Please design the top of the cover that hides a vacuum chamber's lid and rises with it. Datum is the chamber's axis at hinge height, with x to the front.

The hinge is at x -700 and opens 70°. Behind it stands a fixed hood, its face at x -785, upright to a height of 467. The cover's top lies at 220; its rear edge is at x -632, 74 high. Half-widths are 642 from x -228 to 215, 322 at the front edge (x 769) and 409 at the rear edge. Skirts of 1.9 mm sheet stand under the rim at the front and the sides and are cut to suit; the rear stays open for the lid's arms and gas hoses.

A hatch flange 450 across, at x 380, must pass through. Hands must reach the gas tubes, on an 88 mm radius round the axis, and a viewport at x 237, y -297 with a clamp 100 across.

It carries only itself, indoors. Ten a year; all sizes in mm.

The hood decides the shape. A flat top reaching back to x -632 would have its rear edge 230 mm from the hinge, and at 70° this would swing to x -883, well into the hood. So the sheet has one crease at x -262 and falls by 21.5° behind it: 370 × tan 21.5° = 146 mm, from 220 down to 74. With the lid open this slope stands almost upright, about 28 mm in front of the hood.

It is 1.9 mm DC01 sheet, laser cut, bent once, welded to the skirts and powder coated. The skirts stiffen the rim at the front and the sides. The rear edge, 818 mm long, has none: only the crease, 398 mm up the slope, stiffens it. All corners in plan are cut, not formed, so no tool is needed for ten a year.

There are three round openings. The hatch's is 480 mm, 15 mm clear of the flange all round. The one over the gas tubes is 250 mm. The viewport's is 145 mm, so that its clamp can be opened and lifted out.

The part in build123d (millimetres):

```python
"""Cover top. The origin is on the chamber's axis, level with the cover's flat top: 220 above the hinge."""

import math
from build123d import *

HALF = 642  # half the width
END_HALF = 322  # half the end face
FACET_X, FACET_ANGLE = 215, 30  # where the side turns in, and by how much
FACET_L = (HALF - END_HALF) / math.sin(math.radians(FACET_ANGLE))
END_X = FACET_X + FACET_L * math.cos(math.radians(FACET_ANGLE))
SHEET = 1.9
COVER_CORNER_X, COVER_CREASE_X, COVER_REAR_X, COVER_SLOPE = -228, -262, -632, 21.5
COVER_HOLES = (250, 480, 145)  # over the gas flange, round the hatch, over the monitor window
POCKETS = 7
PITCH_R = 380
MONITOR_ANGLE = -360 / POCKETS
UP = (Align.CENTER, Align.CENTER, Align.MIN)
CUT = Mode.SUBTRACT
Z = Vector(0, 0, 1)
SIDES = (-1, 1)  # the operator's side, the far side


def polar(r, angle):
    return r * math.cos(math.radians(angle)), r * math.sin(math.radians(angle))


def each(places, spots):
    return [place * s for place in places for s in spots]


def outline(rear, inset=0):
    """The housing's plan from x = rear forward, anticlockwise."""
    near = [(rear, inset - HALF), (FACET_X - inset * math.tan(math.radians(FACET_ANGLE / 2)), inset - HALF),
            (END_X - inset, inset * math.tan(math.radians(45 - FACET_ANGLE / 2)) - END_HALF)]
    return near + [(x, -y) for x, y in near[::-1]]


def cover_half(x):
    """Half the top cover's width on its rear facets."""
    return HALF - (COVER_CORNER_X - x) * math.tan(math.radians(FACET_ANGLE))


LOAD = Pos(PITCH_R, 0)
SIGHT = Pos(*polar(PITCH_R, MONITOR_ANGLE))


def disc(d, z0, z1, at=(Location(),), mode=Mode.ADD):
    with Locations(*each(at, [Pos(0, 0, z0)])):
        Cylinder(d / 2, z1 - z0, align=UP, mode=mode)


def raise_sketch(sketch, z0, z1, at=Location(), mode=Mode.ADD):
    extrude(at * Pos(0, 0, z0) * sketch, amount=z1 - z0, dir=Plane(at).z_dir, mode=mode)


def prism(points, z0, z1, at=Location(), radius=0, mode=Mode.ADD):
    with BuildSketch() as section:
        Polygon(*points, align=None)
        if radius:
            fillet(section.vertices(), radius)
    raise_sketch(section.sketch, z0, z1, at, mode)


def fold(path, z0, z1, at=Location(), t=SHEET):
    """Sheet bent along a path; the metal lies to its left, and the inside radius is t."""
    outer = [Vector(p) for p in path]
    lefts = [Z.cross((b - a).normalized()) for a, b in zip(outer, outer[1:])]
    inner = [p + (a + b) * (t / (1 + a.dot(b))) for p, a, b in zip(outer, lefts[:1] + lefts, lefts + lefts[-1:])]
    with BuildSketch() as section:
        Polygon(*outer, *inner[::-1], align=None)
        for k in range(1, len(outer) - 1):
            turns_left = lefts[k - 1].cross(lefts[k]).Z > 0
            for corner, outside in ((outer[k], turns_left), (inner[k], not turns_left)):
                fillet(section.vertices().sort_by_distance(corner)[0], 2 * t if outside else t)
    raise_sketch(section.sketch, z0, z1, at)


with BuildPart() as part:
    drop = (COVER_CREASE_X - COVER_REAR_X) * math.tan(math.radians(COVER_SLOPE))
    fold([(END_X, 0), (COVER_CREASE_X, 0), (COVER_REAR_X, -drop)], -HALF, HALF, Plane.XZ.location)
    wide, run = cover_half(COVER_CREASE_X), -drop / math.sin(math.radians(COVER_SLOPE))
    prism([(COVER_REAR_X - 5, -wide), (COVER_CREASE_X + 1, -wide), *outline(COVER_CORNER_X), (COVER_CREASE_X + 1, wide), (COVER_REAR_X - 5, wide)], -drop - 10, 1, mode=Mode.INTERSECT)
    for side in SIDES:
        prism([(-1, side * wide), (run, side * wide), (run, side * cover_half(COVER_REAR_X))][::side], -5, 5, Pos(COVER_CREASE_X, 0) * Rot(0, -COVER_SLOPE, 0), mode=CUT)
    for d, place in zip(COVER_HOLES, (Location(), LOAD, SIGHT)):
        disc(d, -SHEET, 0, [place], CUT)

result = part.part
```
